- Holds three cable bushings gas-tight on the front of an SF6 switchgear tank.
- Datum: axis of the middle bushing. The others are 105 mm to each side.
- Each bushing has a flange 90 mm across and 15 mm thick, with a 70 mm collar in front of it. The clamp presses on the flange.
- Behind lies a 4 mm gasket of 72 mm bore, to be squeezed to 3.2 mm, and then a 12.7 mm steel pad on the tank.
- Gas at 0.5 bar pushes each bushing outward with 0.05 x 4070 mm² = 0.2 kN.
- Each bushing carries one phase, up to 630 A.
- In one of the three positions, plug-on cable connectors are kept on by bails of 3 mm spring wire. Each bail hooks behind the clamp at two opposite points, 52.5 mm from its bushing's axis.
- Room: 338 mm wide. An earth screw 95 mm below the datum must stay within reach.
- 360 a year, in damp air.

One plate for three bushings keeps the screws few, but it has to be stiff enough to press the middle flange too. I cut it by laser from 9.53 mm stainless 304, 316 x 136 mm, and drill it. Each phase passes through its own hole, and a magnetic steel plate would heat up round 630 A.

The three bores are 70.5 mm. They centre on the collars and leave a ring 9.75 mm wide on each flange.

Four 9 mm holes for M8 screws stand at 85 mm to the side and 54 mm up and down. They pass the outer flanges with 8 mm to spare and lie only 20 mm inward of those bushings' axes, so they pull nearly in line with them.

Six 6 mm holes take the bails. They lie outside the flanges, so the wire can hook behind the plate. Each pair is turned 35 degrees from the row. In line with it, the holes of neighbouring bushings would coincide, since 52.5 is half of 105.

CAD program (CadQuery, mm):

```python
"""Cone clamp."""

from math import cos, radians, sin
import cadquery as cq

FOOT_T = 9.53
CLEAR = {4: 4.5, 5: 5.5, 6: 6.6, 8: 9, 10: 11, 12: 13.5, 16: 17.5}  # clearance hole for each thread
BOTH = (-1, 1)
CONE_PITCH = 105
CONE_COLLAR_D = 70
SEAT_CLAMP_T, CONE_BOLT_AT = FOOT_T, (85, 54)  # the bolts also stand mirrored
BAIL_AT = (52.5, 35)
BAIL_HOLE_D = 6


def polar(radius, angle):
    return radius * cos(radians(angle)), radius * sin(radians(angle))


dy, dz = polar(*BAIL_AT)
cone_spots = [(y, 0) for y in (-CONE_PITCH, 0, CONE_PITCH)]

plate = (
    cq.Workplane("YZ")
    .rect(316, 136)
    .extrude(SEAT_CLAMP_T)
    .edges("|X")
    .fillet(10)
)

result = (
    plate.faces(">X")
    .workplane(origin=(0, 0, 0))
    .pushPoints(cone_spots)
    .hole(CONE_COLLAR_D + 0.5)
    .pushPoints([(a * CONE_BOLT_AT[0], b * CONE_BOLT_AT[1]) for a in BOTH for b in BOTH])
    .hole(CLEAR[8])
    .pushPoints([(y + side * dy, side * dz) for y, _ in cone_spots for side in BOTH])
    .hole(BAIL_HOLE_D)
)
```
